Users carry a handheld gauge on a wrist strap. This part ties the strap's cord to the side of the plastic housing, at the seam between its two halves.

- The housing wall is about 2.4 mm thick here, with a flat inner face.
- A round hole of 2.4 mm goes through the wall. The seam splits it along its axis, so the part is laid into one half and the other closes over it.
- The cord needs a 1.5 mm hole, its centre no more than 3 mm outside the wall.
- The strap may be tugged with 50 N in any direction. The plastic under the part should see less than 5 MPa in a straight pull.
- Room: 7 mm across and 3 mm deep inside the wall; 6 mm outside it.
- It is touched by sweaty hands and must not snag or cut the cord.
- 3,000 a year.

Because the hole splits at the seam, the eye can be one solid piece with a head on each side of the wall, held without thread or glue. All of it but the cord hole is round about one axis, so it is turned from C360 brass and then cross drilled. Nickel plating protects it from sweat.

The neck is 2.4 mm across and 2.6 mm long, which takes the wall with a little play. A sideways tug bends it most: 50 × 2.4 / 1.36 mm³ = 88 MPa, which brass carries. The cord hole sits only 2.4 mm beyond the neck to keep that lever short.

The inner head is 6 mm across. In a straight pull it bears on 23.8 mm², so the plastic sees 50 / 23.8 = 2.1 MPa. Outside, the eye is 3.2 mm thick, leaving 0.85 mm on each side of the hole. Its end is rounded to 1.2 mm so that it doesn't snag, and tumbling takes the burrs off the hole.

CAD program (CadQuery, mm):

```python
"""Strap eye."""

import cadquery as cq

EYE_D = 3.2
EYE_L = 4.4
EYE_R = 1.2
EYE_HOLE = 1.5
EYE_HOLE_Z = 2.4
EYE_NECK_D, EYE_NECK_L, EYE_HEAD_D, EYE_HEAD_L = 2.4, 2.6, 6, 1.5


eye = (
    cq.Workplane("XY")
    .circle(EYE_D / 2)
    .extrude(EYE_L)
    .faces(">Z")
    .edges()
    .fillet(EYE_R)
)
neck = cq.Workplane("XY").circle(EYE_NECK_D / 2).extrude(-EYE_NECK_L)
head = (
    cq.Workplane("XY", origin=(0, 0, -EYE_NECK_L))
    .circle(EYE_HEAD_D / 2)
    .extrude(-EYE_HEAD_L)
)
hole = (
    cq.Workplane("YZ", origin=(0, 0, EYE_HOLE_Z))
    .circle(EYE_HOLE / 2)
    .extrude(EYE_D, both=True)
)

result = eye.union(neck).union(head).cut(hole)
```
